Between the input and output gears of a wheel arm runs one loose gear, which keeps the direction of rotation the same. Please design it. Measured from its own axis, the input gear has 24 teeth at 26.25 mm and the output gear 48 teeth at 41.25 mm, the three in one line. Both are module 1.25, 20°, and 8 mm wide.

It turns on a fixed 8 mm steel pin, through a bronze bush 11 mm outside and 10.8 mm long, between walls 11 mm apart. The mating gears begin 1.5 mm from one wall.

The input brings up to 3.1 N m, in both directions, at 70 rpm. The case is sealed and packed with grease, and should not need opening for the life of the cradle. Yearly need: 160.

Both centre distances give the same count: 2 × 26.25 / 1.25 - 24 = 18 teeth. That is just enough to hob at 20° without undercut.

The tooth force is 3.1 / 0.015 = 207 N. Each tooth is pushed one way by the input gear and the other way by the output gear, so its bending reverses every turn. On an 8 mm face it is about 207 / (8 × 1.25 × 0.31) = 67 MPa, which 42CrMo4 stands without trouble.

The two forces add on the pin: 414 N over 8 × 10.8 mm is 4.8 MPa, modest for greased bronze at this speed.

The gear is a plain ring, turned and hobbed, 25 mm over the tips. Its 11 mm bore takes the bush as a press fit and leaves 4.2 mm of steel under the teeth. It needs no hub, because the longer bush runs against the walls.

The model, in CadQuery:

```python
"""Middle gear."""

import math
import cadquery as cq

BACKLASH = 0.08
BUSH = (8, 11, 10.8)
ARM_MODULE = 1.25
MIDDLE_TEETH = 18
ARM_GEAR_W = 8


def polar(r, angle):
    return r * math.cos(math.radians(angle)), r * math.sin(math.radians(angle))


def half_tooth(module, teeth, radius, backlash):
    """Half the angle that a 20 degree involute tooth takes up at that radius, in degrees."""
    pitch_r, alpha = module * teeth / 2, math.radians(20)
    here = math.acos(min(1, pitch_r * math.cos(alpha) / radius))
    return math.degrees((math.pi * module / 2 - backlash) / (2 * pitch_r) + math.tan(alpha) - alpha - math.tan(here) + here)


def tooth_gap(module, teeth, width):
    """What the hob takes from a spur gear's blank between two teeth; the gap stands on +x."""
    pitch_r = module * teeth / 2
    root, tip = pitch_r - 1.25 * module, pitch_r + 1.2 * module
    start = max(pitch_r * math.cos(math.radians(20)), root + 0.3 * module)
    middle = (start + tip) / 2
    half = lambda r: 180 / teeth - half_tooth(module, teeth, r, BACKLASH)
    foot = half(start) - math.degrees(0.15 * module / root)
    return (
        cq.Workplane("XY")
        .moveTo(*polar(tip, -half(tip)))
        .threePointArc(polar(middle, -half(middle)), polar(start, -half(start)))
        .lineTo(*polar(root, -foot))
        .lineTo(*polar(root, foot))
        .lineTo(*polar(start, half(start)))
        .threePointArc(polar(middle, half(middle)), polar(tip, half(tip)))
        .close()
        .extrude(width)
    )


tip = ARM_MODULE * (MIDDLE_TEETH / 2 + 1)
gear = (
    cq.Workplane("XY")
    .circle(tip)
    .circle(BUSH[1] / 2)
    .extrude(ARM_GEAR_W)
    .edges("%CIRCLE")
    .edges(cq.selectors.RadiusNthSelector(0))
    .chamfer(0.3)
)

# a tooth stands on +x
gap = tooth_gap(ARM_MODULE, MIDDLE_TEETH, ARM_GEAR_W)
for k in range(MIDDLE_TEETH):
    gear = gear.cut(gap.rotate((0, 0, 0), (0, 0, 1), (k + 0.5) * 360 / MIDDLE_TEETH))

result = gear
```
